This plate closes a robot's upper frame and carries its rotary door and door drive; 3,000 a year. Datum: door axis, y rearward.
- Four 20 × 20 posts below, M5 at (±160, ±60).
- Door spindle above: 10 mm pilot at (0, 0), foot 24 mm. The door tilts it with 1 N m.
- Gear motor below: 10 mm pilot at (−77.5, 145.7), M3 screws at +25 and −8 in x, ±9 in y from there. The gears need these pilots 165 mm apart without adjustment.
- Cap stays M4 (±58, 170); camera bracket M3 (±22.5, 169.5).
- M3 threads: door buffers (119, 26), (−88, −85); switches (32, 80), (−84, 18); cable socket (21 and 59, 138).
- Cable loom: 24 mm grommet hole at (−112, 143).
- A panel stands at y −123.6. At the rear, the wall of the camera's recess stands at y 180. The door sweeps at radius 194, but never over the loom's corner.

The gear mesh sets the method. Both 10 mm pilot holes are reamed in one jig, so their 165 mm spacing comes from the jig and not from a fitter. The rest is a laser-cut blank of 3 mm mild steel, tapped M3 for the small parts. Zinc is masked off where the fits are.

Steel at 3 mm is strong enough for the spindle. If the 1 N m went only through the metal under the 24 mm foot, beside the 10 mm hole, each side would carry 0.5 N m on 21 mm³, or 24 MPa.

The outline is a disc of 186 mm radius, 8 mm inside the door's sweep and just wide enough for the posts. It is cut straight at y −122, clear of the panel, and at y 177, behind the stays and 3 mm clear of the camera's recess. The loom's hole would break the edge, so an ear of 16 mm radius grows round it, in the corner that the door never reaches.

CAD program (CadQuery, mm):

```python
"""Top plate."""

from math import cos, degrees, radians, sin
import cadquery as cq

FAR = 300  # beyond the robot's radius
DOOR_SWING = 100
SHEET = 3
FOOT_HOLE = 15
UPPER_POSTS = [(160, 60), (160, -60)]
TOP_R = 186
TOP_FRONT = -122
TOP_BACK = 177
STAY_AT = (58, 170)
LOOM_AT, GROMMET_D, GROMMET_LAND = (-112, 143), 24, 4
MODULE = 1
PINION_TEETH = 30
WHEEL_TEETH = 300
PINION_ANGLE = 208
TOOTH_STEP = 360 / WHEEL_TEETH
SECTOR_TEETH = [PINION_ANGLE + (k + 0.5) * TOOTH_STEP for k in range(-round(DOOR_SWING / TOOTH_STEP) - 3, 3)]
SECTOR_ENDS = (SECTOR_TEETH[0] - TOOTH_STEP / 2, SECTOR_TEETH[-1] + TOOTH_STEP / 2)
DOOR_STOP, DOOR_STOP_R, HALL_R, MAGNET_ANGLE = (10, 10), 122, 98, 158
MOTOR_HOLES = [(25, -9), (25, 9), (-8, -9), (-8, 9)]
PILOT_D = 10
CAMERA_PITCH = 45
REAR_BRACKET_Y = 154.5
COUPLER_PITCH = 38
SHELL_COUPLER_AT = (40, 138)
SIDES = (-1, 1)


def polar(r, angle):
    """A place in plan; angles count from the door's middle toward +x."""
    return r * sin(radians(angle)), -r * cos(radians(angle))


def both_sides(points):
    return [(side * p[0], *p[1:]) for side in SIDES for p in points]


def plate(outline, thickness, holes):
    """A flat plate with holes as (diameter, places); 3, 4, 5 and 6 are tapped."""
    for d, places in holes:
        outline = outline.cut(cq.Workplane("XY").pushPoints(places).circle(d / 2).extrude(thickness))
    return outline


SHELL_COUPLER_SCREWS = [(SHELL_COUPLER_AT[0] + k * COUPLER_PITCH / 2, SHELL_COUPLER_AT[1]) for k in SIDES]
REAR_CAMERA_FEET = both_sides([(CAMERA_PITCH / 2, REAR_BRACKET_Y + FOOT_HOLE)])
PINION_AT = polar(MODULE * (PINION_TEETH + WHEEL_TEETH) / 2, PINION_ANGLE)
MOTOR_SCREWS = [(PINION_AT[0] + x, PINION_AT[1] + y) for x, y in MOTOR_HOLES]
STOP_LEAD = degrees(DOOR_STOP[0] / 2 / DOOR_STOP_R)
DOOR_STOPS = [polar(DOOR_STOP_R, SECTOR_ENDS[0] - STOP_LEAD), polar(DOOR_STOP_R, SECTOR_ENDS[1] + DOOR_SWING + STOP_LEAD)]
HALL_ANGLES, HALL_TAIL = (MAGNET_ANGLE, MAGNET_ANGLE + DOOR_SWING), 12
HALL_SCREWS = [polar(HALL_R - HALL_TAIL, a) for a in HALL_ANGLES]

band = (
    cq.Workplane("XY")
    .box(2 * FAR, TOP_BACK - TOP_FRONT, SHEET, centered=(True, False, False))
    .translate((0, TOP_FRONT, 0))
)
# an ear round the loom's grommet
ear = cq.Workplane("XY").moveTo(*LOOM_AT).circle(GROMMET_D / 2 + GROMMET_LAND).extrude(SHEET)
outline = (
    cq.Workplane("XY")
    .circle(TOP_R)
    .extrude(SHEET)
    .intersect(band)
    .union(ear)
    .edges("|Z")
    .filter(lambda e: abs(e.Center().y) > 1)
    .fillet(3)
)

result = plate(outline, SHEET, [(PILOT_D, [(0, 0), PINION_AT]), (5.5, both_sides(UPPER_POSTS)), (3.4, MOTOR_SCREWS + REAR_CAMERA_FEET),
                                (4.5, both_sides([STAY_AT])), (GROMMET_D, [LOOM_AT]), (3, HALL_SCREWS + DOOR_STOPS + SHELL_COUPLER_SCREWS)])
```
